- Job: the hollow rod of a small electric actuator, carrying thrust from the piston inside to the fitting outside.
- Datum: the rod's front end. The fitting's shoulder bears there, and the piston's shoulder bears 121 mm behind.
- Both neighbours have an M14 × 1 spigot, threaded from 2 to 9.5 mm past the shoulder, then a plain 12.68 mm pilot that ends at 17 mm.
- The rod slides in an iron-lined bush of 16 mm bore and needs about 0.04 mm of play on diameter.
- An 8 mm screw turns inside at up to 3,000 rpm and must not touch.
- Loads: 100 N each way at up to 250 mm/s. Both threads are tightened together with 4 N·m.
- Dry-room air, 5 to 40 °C; no copper- or zinc-based metal or coating.
- 4,000 a year.

The rod must be hard outside and hollow inside, so it starts as stainless tube. It is turned, bored and threaded from each end, then ground to 15.94 mm. Hard chrome of 0.01 mm a side brings it to 15.96 mm, which leaves the 0.04 mm of play in the bush and gives the iron lining a hard surface to run on.

The 12.4 mm bore clears the screw by 2.2 mm all round. Each end has 11.5 mm of thread, then a 12.7 mm seat that centres the spigot's pilot; the thread alone would leave it loose sideways. The seat runs to 18 mm, 1 mm past the spigot's tip, so the shoulder always meets first.

The wall is thinnest at the chamfered mouths, 0.57 mm. The area there is 26 mm². Tightening clamps it with about 4 / (0.2 × 0.014) = 1,430 N, or 55 MPa; a 100 N push adds at most 4 MPa. Both ends are alike, and the rod fits either way round.

The part in build123d (millimetres):

```python
"""Rod."""

from build123d import *

STROKE = 100
OVERTRAVEL = 2
FINE = 1  # pitch of the fine threads
LEAD_IN = 0.3
FRONT_SEAT = 15
BUMPER_T = 3
BUMPER_SEAT = 1.5
FRONT_BUMPER_X = FRONT_SEAT - BUMPER_SEAT
ROD_D, ROD_PLAY, CHROME = 16, 0.04, 0.01  # the play is that of the plated rod
ROD_BORE, ROD_THREAD, ROD_THREAD_L, ROD_MOUTH_D, ROD_SEAT_D, ROD_SEAT_L = 12.4, 14, 11.5, 14.2, 12.7, 18
ROD_OUT = 10.5
SOCKET_HEAD = 8
ROD_X = SOCKET_HEAD - ROD_OUT
PISTON_X = FRONT_BUMPER_X + BUMPER_T + OVERTRAVEL + STROKE
ROD_L = PISTON_X - ROD_X
UP = (Align.CENTER, Align.CENTER, Align.MIN)


def half_section(outline):
    """The sketch to revolve about z, from (diameter, z) corners."""
    with BuildSketch(Plane.XZ) as section:
        Polygon(*[(d / 2, z) for d, z in outline], align=None)
    return section.sketch


def rod_end(face, way):
    """The rod's inside from its mouth at face: countersink, thread, run-out, and the seat for a spigot's pilot."""
    minor, run_out = ROD_THREAD - FINE, ROD_THREAD_L + FINE
    steps = [(ROD_MOUTH_D, 0), (ROD_THREAD, (ROD_MOUTH_D - ROD_THREAD) / 2), (ROD_THREAD, ROD_THREAD_L), (minor, ROD_THREAD_L), (minor, run_out),
             (ROD_SEAT_D, run_out + LEAD_IN), (ROD_SEAT_D, ROD_SEAT_L), (ROD_BORE, ROD_SEAT_L + LEAD_IN)]
    return [(d, face + way * depth) for d, depth in steps]


ROD_GROUND_D = ROD_D - ROD_PLAY - 2 * CHROME

with BuildPart() as rod:
    Cylinder(ROD_GROUND_D / 2, ROD_L, align=UP)
    chamfer(rod.edges().filter_by(GeomType.CIRCLE), LEAD_IN)
    revolve(half_section([(0, 0), *rod_end(0, 1), *rod_end(ROD_L, -1)[::-1], (0, ROD_L)]), Axis.Z, mode=Mode.SUBTRACT)

result = rod.part
```
